At the back corners of our combat robot there is a gap between the removable deck and the rear armour panel. Opponents' tools will catch in it. Please design the cover for it, four a year.

Measure x outboard from the robot's centre line and y forward from the rear panel's outer face. The panel is 4 mm thick, its edge is level with the frame, and the deck ends at y = 38. The gap runs from the weapon's opening at x = 175 to the corner guard, whose bend begins at x = 384.5. From x = 341.5 outward, the guard's tab lies over the cover, 2.8 mm above the frame.

M8 screws enter the frame at x = 203, 289 and 359, all at y = 24; the last also holds the tab. An M4 screw enters at x = 239, y = 14.

The guard's tab leaves 2.8 mm, so I use 2.5 mm sheet and keep 0.3 mm of play for paint and a tab that isn't quite square. Titanium grade 2 at that thickness bends before it tears and is little more than half the weight of steel.

The strip is a plain rectangle, 209.5 × 36 mm. It starts level with the weapon's opening, stops where the guard's bend begins and leaves a 2 mm seam to the deck, so the deck lifts out without touching it. It covers the panel's 4 mm edge as well, so no upward-facing joint is left there to pry at.

Corners have a 2 mm radius. Holes are 9 mm for M8 and 4.5 mm for M4. With no bends and plain through holes, it can be turned over, and the same piece fits left and right, top and bottom. Laser cutting makes all four from one offcut.

The part in build123d (millimetres):

```python
"""Rear strip."""

from functools import cache
from build123d import *

M4_CLEAR = 4.5
M8_CLEAR = 9
WALL_SCREW = 20
TUBE_X = 368
TUBE = 20
LID_T, ARMOUR_T, SIDE_T = 2.5, 4, 3
SCREW_RAIL_X, SCREW_WELL_X, SCREW_TAB_X = 203, 289, 359
OPENING_X = 175
STRAP_T = 2.5
STRAP_R = 6.5  # inside the bends of straps and corner guards; titanium cracks in a tighter cold bend
SIDE_X = TUBE_X + TUBE + SIDE_T + STRAP_T
STRIP_END_X = SIDE_X - STRAP_T - STRAP_R
REAR_STRIP_W = 36
REAR_STRIP_SCREW = (239, 10)


def drilled(*holes, plane=Plane.XY):
    """Circles: each argument is a diameter and its centres."""
    with BuildSketch(plane) as sketch:
        for diameter, centres in holes:
            with Locations(*centres):
                Circle(diameter / 2)
    return sketch.sketch


def edge_strip(start, width, *holes):
    """X outboard from the robot's centre, Y inward from the strip's outer edge."""
    with BuildPart() as strip:
        with BuildSketch():
            with Locations((start, 0)):
                RectangleRounded(STRIP_END_X - start, width, 2, align=Align.MIN)
        extrude(amount=LID_T)
        extrude(drilled(*holes), LID_T, mode=Mode.SUBTRACT)
    return strip.part


@cache
def make_rear_strip():
    return edge_strip(OPENING_X, REAR_STRIP_W, (M8_CLEAR, [(x, WALL_SCREW + ARMOUR_T) for x in (SCREW_RAIL_X, SCREW_WELL_X, SCREW_TAB_X)]),
                      (M4_CLEAR, [(REAR_STRIP_SCREW[0], REAR_STRIP_SCREW[1] + ARMOUR_T)]))


result = make_rear_strip()
```
